A lifting carriage hangs on two endless roller chains, one at each side. Your part ties the carriage to one chain without opening the chain, and it must let the fitter lay the chain in from one side.

Chain: ISO 606 10B-1, pitch 15.875 mm, rollers of 10.16 mm diameter, 9.65 mm between the inner plates. It runs vertically.

Carriage: two M8 screws come through a spacer block, 44 mm apart, one above the other. Their heads are on the carriage's side and out of reach of a nut at your end. The line through the chain's pins is 21.2 mm to the side of the screws' line. The block's end face lies 4 mm short of the chain's middle plane.

Load: 1.5 kN along the chain. A separate guard will stop the chain from moving out sideways. The air is damp. 60 pieces a year.

The rollers are the chain's strongest hold, so the part is a flat comb whose teeth stand between them. At 8 mm thick it enters the 9.65 mm gap with 0.8 mm on each side. Set against the block, it also lies exactly in the chain's middle plane.

Five slots, 10.4 mm wide and one pitch apart, take five rollers with 0.24 mm of play. Their round ends are centred on the pin line. The teeth reach 4 mm past that line, deep enough to hold and open enough to lay the chain in.

The teeth are 5.5 mm wide. If one took the full 1.5 kN, its shear stress would be 1,500 / (5.5 x 8) = 34 MPa.

No nut can be reached, so the two holes are tapped M8. The chain pulls 21.2 mm beside them. That moment of 32 N m adds 720 N to each screw across their 44 mm.

I laser-cut the outline from stainless 304, 84 mm high, then drill and tap it in a jig. The damp then needs no coating.

The model, in CadQuery:

```python
"""Chain anchor. A comb whose teeth stand between the chain's rollers.

Y runs up along the chain, X from the screws toward the chain's pins.
The origin is midway between the screws, in the chain's middle plane, 4 mm from the block's end face.
"""

import math
import cadquery as cq

SIGNS = (-1, 1)
CHAIN_PITCH = 15.875
TEETH = 17
CHAIN_ROLLER_D = 10.16
SPROCKET_R = CHAIN_PITCH / 2 / math.sin(math.pi / TEETH)
ANCHOR_X, ANCHOR_W, ANCHOR_T, ANCHOR_ROLLERS, ANCHOR_SCREW_GAP = 22, 24, 8, 5, 44
ANCHOR_H = 84


line, gap = SPROCKET_R - ANCHOR_X, CHAIN_ROLLER_D + 0.24
slots = (
    cq.Workplane("XY", origin=(line + gap / 2, 0, 0))
    .rarray(1, CHAIN_PITCH, 1, ANCHOR_ROLLERS)
    .slot2D(2 * gap, gap)
    .extrude(ANCHOR_T, both=True)
)
comb = (
    cq.Workplane("XY", origin=(-ANCHOR_W / 2, 0, 0))
    .box(ANCHOR_W / 2 + line + 4, ANCHOR_H, ANCHOR_T, centered=(False, True, True))
    .cut(slots)
    .faces(">Z")
    .workplane(origin=(0, 0, 0))
    .pushPoints([(0, s * ANCHOR_SCREW_GAP / 2) for s in SIGNS])
    .hole(8)
)

result = comb
```
